In each pole of a motor controller's 400 V isolator, this part passes the push of a cam to the live contact bridge and insulates one from the other. From the cam's axis, the cam's 3 mm thick rim moves between 4.5 and 8.2 mm and must stay 0.6 mm clear when the contacts are closed; the bridge's underside then lies at 10.4 mm, and the bridge is a channel of 1 mm brass, 7.8 mm wide and 3.3 mm high, with outer bends of 1.8 mm, a 2.1 mm hole in its middle and a spring of 3.6 mm bore standing over that hole. The way between leads through a slot 3.2 to 3.4 mm wide in a chamber 10.2 mm high, the spring pushes back with 4 to 11 N and welded tips with about 200 N until the bridge bends, and the yearly number is 30,000.

The body is a blade 3 mm wide and 9.8 mm high, which leaves at least 0.1 mm on every side in its slot and chamber. Glass-filled PBT takes up little moisture, so it does not swell and bind in that play.

Its rounded nose starts 5.1 mm from the cam's axis, 0.6 mm clear of the closed cam. From there, 5.3 mm of plastic separates the cam from the live bridge.

The bridge lies in a fork whose two legs, 4 mm long, reach past its 3.3 mm flanges and keep it square to the plunger. A 2 mm peg goes through the bridge's hole and is hot-staked to a 3.4 mm head, small enough to stand inside the spring. The head only keeps the parts together, because cam and spring both press the bridge into the fork.

With welded tips, 200 N bears on the flat between the bridge's bends, less its hole: 200 / (3 x 4.2 - 3.5) = 22 MPa.

The model, in FreeCAD:

```python
"""Contact plunger. Its nose rides on the cam; the bridge lies in its fork, under the hot-staked head of its peg."""

import FreeCAD as App
import Part
from FreeCAD import Vector

PLAY = 0.2
STAGE_PITCH = 12
STAGE_FLOOR = 1.8
CAM = 9
CAM_IDLE = 0.6
PLUNGER, PLUNGER_LEG, PLUNGER_PEG, PEG_HEAD = 3, 4, 2, (3.4, 1.2)
STRIP_T = 1
YOKE_HALF = 8
TIP_HEIGHT = 1.2
BRIDGE_CHANNEL = (7.8, 3.3)
CHAMBER = STAGE_PITCH - STAGE_FLOOR
BRIDGE_Y = YOKE_HALF + 2 * TIP_HEIGHT
Y_AXIS = Vector(0, 1, 0)

staked = True

head = PEG_HEAD[0] if staked else PLUNGER_PEG

# Body, with a round nose and eased leg ends
nose_y = CAM / 2 + CAM_IDLE
width = CHAMBER - 2 * PLAY
plunger = Part.makeBox(PLUNGER, BRIDGE_Y + PLUNGER_LEG - nose_y, width, Vector(-PLUNGER / 2, nose_y, -width / 2))
long_edges = [e for e in plunger.Edges if abs(e.CenterOfMass.z) < 1e-6]
plunger = plunger.makeFillet(PLUNGER / 2 - 0.05, [e for e in long_edges if e.CenterOfMass.y < BRIDGE_Y])
long_edges = [e for e in plunger.Edges if abs(e.CenterOfMass.z) < 1e-6]
plunger = plunger.makeFillet(0.4, [e for e in long_edges if e.CenterOfMass.y > BRIDGE_Y])

# Fork for the bridge
fork = BRIDGE_CHANNEL[0] + PLAY
plunger = plunger.cut(Part.makeBox(PLUNGER, PLUNGER_LEG, fork, Vector(-PLUNGER / 2, BRIDGE_Y, -fork / 2)))

# Peg and its head
peg = Part.makeCylinder(PLUNGER_PEG / 2, STRIP_T, Vector(0, BRIDGE_Y, 0), Y_AXIS)
peg_head = Part.makeCylinder(
    head / 2, PEG_HEAD[1] * (PEG_HEAD[0] / head) ** 2, Vector(0, BRIDGE_Y + STRIP_T, 0), Y_AXIS
)
rim = max(peg_head.Edges, key=lambda e: e.CenterOfMass.y)
peg_head = peg_head.makeChamfer(0.4, [rim])

result = plunger.multiFuse([peg, peg_head]).removeSplitter()
Part.show(result)
```
